Stiff outer body of a hand prosthesis with two fingers; 250 a year, each from its own scan.

Datum: scan origin; x to the fingers, y to the little finger, z to the back of the hand.

- Inside: the hand plus a 2 mm soft liner. Thumb and ball of the little finger stay free.
- Two finger brackets: half-round arches, radius 13, width 14, inner gap 19, inner crown face 4 mm ahead of centre. Each takes four M3 countersunk screws from inside, on an 8 mm square.
  - Index: centre (74.6, -42.7, -4.0), axis (0.61, 0.78, -0.12), crown towards (0.70, -0.61, -0.38).
  - Middle: centre (90.4, -24.6, -7.8), axis (0.51, 0.83, -0.22), crown towards (0.76, -0.56, -0.34).
- Each bracket carries a track for its finger: 12 mm wide, radius 13 to 16 with lugs to 17.3, over 89.5° to either side of the crown. The finger's cheeks sweep round it, 16.6 mm over both.
- Strap rivets, 3 mm, with 7 mm heads inside: (0.1, -41.0, 7.8) along (-0.62, -0.59, 0.51); (6.5, -20.3, -24.6) along (-0.26, 0.35, -0.90).
- Loads: 667 N, 24 mm from either centre; 200 N sideways at 85 mm.
- Sweat and washing.

Every shell is a one-off, so it is sintered in PA12 straight from the scan, with no form to make. Paint closes the surface against sweat.

The wall is 2 mm over the liner and thickens smoothly into a build-up round each bracket, where 667 N × 24 mm = 16 N m comes in. There the shell forms a ridge that fills the arch. The arch's crown and feet seat directly, and 0.4 mm is left for glue at its legs and sides. Sintering holds only about ±0.3 mm, so with a gap of 0.1 mm a bracket could jam by 0.2 mm; with 0.4 mm it goes on unfiled. The track's ends clear the shell by 0.45 mm for the same reason. Where the shell sinters proud under crown or feet, the bracket stands up to 0.3 mm high, and the glue, a filled epoxy, closes what opens. The feet's beds can't go deeper to spare that: at one corner under the index bracket's palm-side foot only about 0.2 mm of wall is left over the liner, and the epoxy must close it if it sinters open. The arch's feet then share the moment with the screws. Beside each bracket a way 17.4 mm wide lets the finger sweep past.

The M3 heads are sunk in 7 mm recesses from inside, so nothing presses on the liner. The rivet heads sit in 7.4 mm recesses that leave 1.3 mm of wall to clamp; a conical boss backs the one on the palm side.

The edges are trimmed round wrist, thumb and knuckles, and a window frees the ball of the little finger. Two cases are critical for nylon: the 667 N held for long, and the side load's 200 × 85 = 17 N m on a bracket only 14 mm wide. The first shell needs a proof load for both.

The model, in CadQuery:

```python
"""Shell."""

from math import cos, hypot, radians, sin, sqrt
import cadquery as cq

PLAY = 0.1  # between machined faces that slide
TRACK_R, TRACK_IN_R, TRACK_W = 16, 13, 12
TRACK_ENDS = (-121, 58)
CHEEK_T = 2.2
CHEEK_Y = TRACK_W / 2 + PLAY
BRACKET_WAY = sum(TRACK_ENDS) / 2
BRACKET_W, BRACKET_SEAT_X, BRACKET_FOOT_X, BRACKET_GAP, BRACKET_FILLET, BOND = 14, 4, -0.5, 19, 3, 0.4  # the bond lies at the bracket's legs and sides; sintering holds about 0.3
BOLT_L = 10
BOLT_HEAD_D = 6.7
BOLT_X, BOLT_SPACING, BOLT_HOLE_D, BOLT_RECESS_D = -0.3, 8, 3.4, 7
INDEX_AT = ((-6.5, 11, 94), 30, 58, 37)
SECOND_AT = ((-15.5, 24, 112.5), 34, 50, 38)
SOCKET_AT = ((-57, 36, 29), 77, 54, 3)
HAND_ROWS = [(-30, -12, 42, -19, 19, 0.05, 0, 0), (-19, -18, 38, -19, 19, 0.05, 0, 0), (-6, -33, 34, -19, 20, 0.05, 1, 1), (8, -48, 33, -18, 20, 0.05, 4, 3),
             (22, -56, 35, -16, 19, 0.05, 7, 3), (36, -56, 38, -14, 19, 0.05, 8, 3), (50, -55, 37, -13, 18, 0.05, 8, 3), (63, -52, 37, -11, 18, 0.05, 7, 2),
             (76, -35, 37, -11, 16, 0.05, 5, 0), (87, -22, 33, -13, 10, 0.05, 2, 0), (96, -7, 27, -16, 2, 0.05, 0, 0), (106, -1, 22, -19, -2, 0.05, 0, 0),
             (116, 0, 21, -20, -3, 0.05, 0, 0)]
LINER_T, SHELL_T = 2, 2
KNUCKLE_R, KNUCKLE_DEPTH, KNUCKLE_BLEND = 12.5, 8, 12
KNUCKLE_SPANS = ((-4.5, 9), (-9, 4.5))
HOOD_AT, HOOD_R, HOOD_Y = (-4, 5.5), 9.5, 4  # the rise of the shell behind each track
WRIST_RIM = [(5.35, 28), (4.65, 66), (3.95, 90), (3.15, 118), (2.4, 147), (2.15, 170), (2.4, 181), (2.9, 164), (3.6, 150), (4.4, 154),
             (5.3, 168), (6.1, 169), (6.7, 183), (6.5, 208), (5.9, 230), (5.1, 246), (4, 248), (2.95, 232), (2.3, 229), (2.1, 254),
             (2.8, 286), (3.8, 318), (4.8, 349)]
KNUCKLE_RIM = [(7.8, 22), (7.1, 50), (6.9, 68), (7.1, 80), (7.6, 86), (8.3, 95), (9.1, 109), (9.4, 126), (9.7, 148), (10.1, 185),
               (10, 228), (9.3, 260), (8.6, 287), (8.2, 318), (8.1, 353)]
PALM_WINDOW = [(6.6, 305), (6.1, 284), (5, 280), (4.1, 288), (4.4, 308), (5.6, 322)]  # frees the ball of the little finger
STRAP_AT, STRAP_START, STRAP_HEADING = ((-35, 0, 44), 103, 82, 0), (29.5, -1.1), 173
WEBBING_T = 1.2
LOOP_WIRE = 2
LOOP_SPAN = 9
LOOP_TURN = 28
EYE_R = (LOOP_WIRE + WEBBING_T) / 2 + 0.2
STRAP_RUN = [(21, 14, 70), (10.5, 83, 20), (14.3, 180, EYE_R), (14.1, -48, 13), (12.5, 0, 0)]
LOOP_TAB_L = 19
LOOP_TAB_TURN = 44.5
RIVET_FROM_END = 5
RIVET_HEAD_D = 7
RIVET_HOLE_D, RIVET_WALL, RIVET_BOSS = 3.2, 1.3, (4.5, 8, 6)
X, Y, Z = (1, 0, 0), (0, 1, 0), (0, 0, 1)


def pos(x, y=0, z=0):
    return cq.Location(cq.Vector(x, y, z))


def rot(axis, angle):
    return cq.Location(cq.Vector(0, 0, 0), cq.Vector(*axis), angle)


def polar(radius, angle):
    return radius * cos(radians(angle)), radius * sin(radians(angle))


def aimed(place, heading, roll, rise):
    return pos(*place) * rot(Y, -heading) * rot(X, roll) * rot(Y, -rise)


def sector(inner, outer, start, end, half_width):
    middle = (start + end) / 2
    return (
        cq.Workplane("XZ")
        .moveTo(*polar(inner, start))
        .threePointArc(polar(inner, middle), polar(inner, end))
        .lineTo(*polar(outer, end))
        .threePointArc(polar(outer, middle), polar(outer, start))
        .close()
        .extrude(half_width, both=True)
    )


def faired(rows, s):
    """The row at s on a cubic B-spline that the rows control."""
    rows = [[2 * a - b for a, b in zip(*rows[:2])], *rows, [2 * b - a for a, b in zip(*rows[-2:])]]
    k = min(max(int(s), 0), len(rows) - 4)
    t = s - k
    weights = (1 - t) ** 3, 3 * t**3 - 6 * t * t + 4, -3 * t**3 + 3 * t * t + 3 * t + 1, t**3
    return [sum(w * v for w, v in zip(weights, column)) / 6 for column in zip(*rows[k:k + 4])]


def oval(angle, fullness):
    """A point of the unit section: a circle that swells on its diagonals."""
    return polar(1 + fullness * sin(radians(2 * angle)) ** 2, angle)


def ring(points):
    return cq.Edge.makeSpline(points, periodic=True, parameters=list(range(len(points) + 1)))


SOCKET = aimed(*SOCKET_AT)
SEATS = [SOCKET.inverse * aimed(*place) * rot(Y, -BRACKET_WAY) for place in (INDEX_AT, SECOND_AT)]
KNUCKLES = [[v.toTuple() for v in (p.origin, p.xDir, p.yDir, p.zDir)] for p in (cq.Plane(seat) for seat in SEATS)]


def hand_point(s, angle):
    x, y0, y1, z0, z1, fullness, arch, twist = faired(HAND_ROWS, s)
    y, z = oval(angle, fullness)
    return cq.Vector(x, (y0 + y1 + (y1 - y0) * y) / 2, (z0 + z1 + (z1 - z0) * z) / 2 - arch * y * y + twist * y)


def on_hand(s, angle):
    """A point of the hand's model and the normal there."""
    point = hand_point(s, angle)
    return point, (hand_point(s, angle + 0.1) - point).cross(hand_point(s + 0.01, angle) - point).normalized()


def blended(a, b, width):
    return min(a, b) - width * max(1 - abs(a - b) / width, 0) ** 3 / 6


def shell_height(s, angle):
    """How far the shell's face lies above the hand: both walls, and the build-up that flows into the two knuckles."""
    point, normal = (v.toTuple() for v in on_hand(s, angle))
    low, high = LINER_T + SHELL_T, 34
    while high - low > 0.002:
        height, gaps = (low + high) / 2, []
        for (origin, *axes), (y0, y1) in zip(KNUCKLES, KNUCKLE_SPANS):
            x, y, z = (sum((p + n * height - o) * a for p, n, o, a in zip(point, normal, origin, axis)) for axis in axes)
            hood = hypot(x - HOOD_AT[0], max(abs(y) - HOOD_Y, 0), z - HOOD_AT[1]) - HOOD_R
            gaps.append(blended(hood, hypot(x - min(max(x, -KNUCKLE_DEPTH), 0), y - min(max(y, y0), y1), z) - KNUCKLE_R, 2))
        inside = blended(height - LINER_T - SHELL_T, blended(*gaps, 4), KNUCKLE_BLEND) < 0
        low, high = (height, high) if inside else (low, height)
    return low


def above_hand(s, angle, height=None):
    """A point at that height above the hand; without a height, on the shell's face."""
    point, normal = on_hand(s, angle)
    return point + normal * (shell_height(s, angle) if height is None else height)


def layer(height=None):
    """The hand's model, grown by a height, as a solid with flat ends; the thinner the layer, the further its ends stand out."""
    last = len(HAND_ROWS) - 1
    angles = [a + 28 * sin(radians(a)) for a in range(0, 360, 9)]
    sections = []
    for step in range(3 * last + 1):
        points = [above_hand(step / 3, a, height) for a in angles]
        if step in (0, 3 * last):
            past = 0 if height is None else 1 - height / 4
            x = HAND_ROWS[step // 3][0] + (1 + past if step else -1 - past)
            points = [cq.Vector(x, p.y, p.z) for p in points]
        sections.append(cq.Wire.assembleEdges([ring(points)]))
    return cq.Solid.makeLoft(sections)


def trim_face(rim):
    """A band along a trim line that stands square to the wall."""
    turn = 360 * (rim[-1][1] - rim[0][1] > 180)
    stops = [cq.Vector(s, a + k * turn, 0) for k in (-1, 0, 1) for s, a in rim]
    line = cq.Edge.makeSpline(stops, parameters=list(range(len(stops))))
    low, high = [], []
    for k in range(3 * len(rim)):
        place = line.positionAt(len(rim) + k / 3, mode="parameter")
        point, normal = on_hand(place.x, place.y)
        low.append(point + normal)
        high.append(point + normal * (3 + shell_height(place.x, place.y)))
    return cq.Face.makeRuledSurface(ring(low), ring(high))


def trimmed(wall):
    """The wall cut along the trim lines."""
    back = above_hand(5.5, 120, LINER_T)
    for rim in (WRIST_RIM, KNUCKLE_RIM, PALM_WINDOW):
        wall = min(wall.split(trim_face(rim)).Solids(), key=lambda piece: (piece.Center() - back).Length)
    return wall


def stations(run):
    """The places at which each straight and each bend of a run begins, and its end."""
    places = [pos(0)]
    for straight, angle, radius in run:
        places.append(places[-1] * pos(straight))
        if angle:
            centre = pos(0, radius if angle > 0 else -radius)
            places.append(places[-1] * centre * rot(Z, angle) * centre.inverse)
    return places


STRAP = aimed(*STRAP_AT) * rot(X, 90) * pos(*STRAP_START) * rot(Z, STRAP_HEADING)
STRAP_EYE = STRAP * stations(STRAP_RUN)[5] * pos(0, EYE_R)
LOOP = STRAP_EYE * pos(0.2) * rot(Z, LOOP_TURN)
LOOP_TAB = LOOP * pos(LOOP_SPAN) * rot(Z, 180 + LOOP_TAB_TURN) * pos(-LOOP_TAB_L - 0.2, -EYE_R)
STRAP_HOLE = stations(STRAP_RUN)[-1] * pos(-RIVET_FROM_END, -WEBBING_T / 2) * rot(X, -90)
LOOP_TAB_HOLE = pos(RIVET_FROM_END, -WEBBING_T / 2) * rot(X, -90)
RIVETS = [STRAP * STRAP_HOLE, LOOP_TAB * LOOP_TAB_HOLE]


def bracket_bed(radius, gap, half_width):
    """The bracket's bed: an arch that stands astride a ridge of the shell."""
    foot_z = sqrt(radius**2 - BRACKET_FOOT_X**2)
    ridge_z = BRACKET_GAP / 2 - gap
    fillet = BRACKET_FILLET + gap
    return (
        cq.Workplane("XZ")
        .moveTo(BRACKET_FOOT_X, ridge_z)  # the feet seat without a gap, as little wall lies under them
        .lineTo(BRACKET_SEAT_X - fillet, ridge_z)
        .tangentArcPoint((fillet, -fillet))
        .lineTo(BRACKET_SEAT_X, fillet - ridge_z)
        .tangentArcPoint((-fillet, -fillet))
        .lineTo(BRACKET_FOOT_X, -ridge_z)
        .lineTo(BRACKET_FOOT_X, -foot_z)
        .threePointArc((radius, 0), (BRACKET_FOOT_X, foot_z))
        .close()
        .extrude(half_width, both=True)
    )


outside, inside = layer(), layer(LINER_T)
rivets = [SOCKET.inverse * place for place in RIVETS]
boss = cq.Solid.makeCone(RIVET_BOSS[1], RIVET_BOSS[0], RIVET_BOSS[2]).moved(rivets[1] * pos(0, 0, -RIVET_BOSS[2]))
wall = trimmed(cq.Workplane(obj=outside).union(cq.Workplane(obj=boss)).cut(cq.Workplane(obj=inside)).solids().val())

# Bed for bracket and track, and ways for the cheeks
bed_y = BRACKET_W / 2 + BOND
way_y = CHEEK_Y + CHEEK_T + 0.4
seating = (
    bracket_bed(TRACK_IN_R + BOND, BOND, bed_y)
    .union(sector(TRACK_IN_R, TRACK_R + 2, -91.5, 91.5, bed_y))
    .union(sector(TRACK_IN_R - 0.15, TRACK_R + 2, -88, 20, way_y))
)

# The bracket's screws are sunk from inside, and filled over with putty
head_x = BOLT_X - (BOLT_RECESS_D - BOLT_HEAD_D) / 2
screw = (
    cq.Workplane("XY")
    .polyline([
        (head_x - BOLT_L, 0),
        (head_x - BOLT_L, BOLT_RECESS_D / 2),
        (head_x, BOLT_RECESS_D / 2),
        (head_x + (BOLT_RECESS_D - BOLT_HOLE_D) / 2, BOLT_HOLE_D / 2),
        (head_x + BOLT_L, BOLT_HOLE_D / 2),
        (head_x + BOLT_L, 0),
    ])
    .close()
    .revolve(360, (0, 0, 0), (1, 0, 0))
)
for y in (-1, 1):
    for z in (-1, 1):
        seating = seating.union(screw.translate((0, y * BOLT_SPACING / 2, z * BOLT_SPACING / 2)))

# The valley between the knuckles stays whole beside the foot of the index finger's bed
valley = cq.Workplane("XY", origin=(0, bed_y, -19)).box(20, way_y - bed_y + 1, 8, centered=False)
index_seating = seating.cut(valley)

rivet_hole = (
    cq.Workplane("XY")
    .circle(RIVET_HOLE_D / 2)
    .extrude(3, both=True)
    .union(cq.Workplane("XY", origin=(0, 0, -RIVET_WALL)).circle(RIVET_HEAD_D / 2 + 0.2).extrude(-8))
)

shell = cq.Workplane(obj=wall)
for seat, tool in zip(SEATS, (index_seating, seating)):
    shell = shell.cut(cq.Workplane(obj=tool.val().moved(seat)))
for rivet in rivets:
    shell = shell.cut(cq.Workplane(obj=rivet_hole.val().moved(rivet)))

result = shell
```
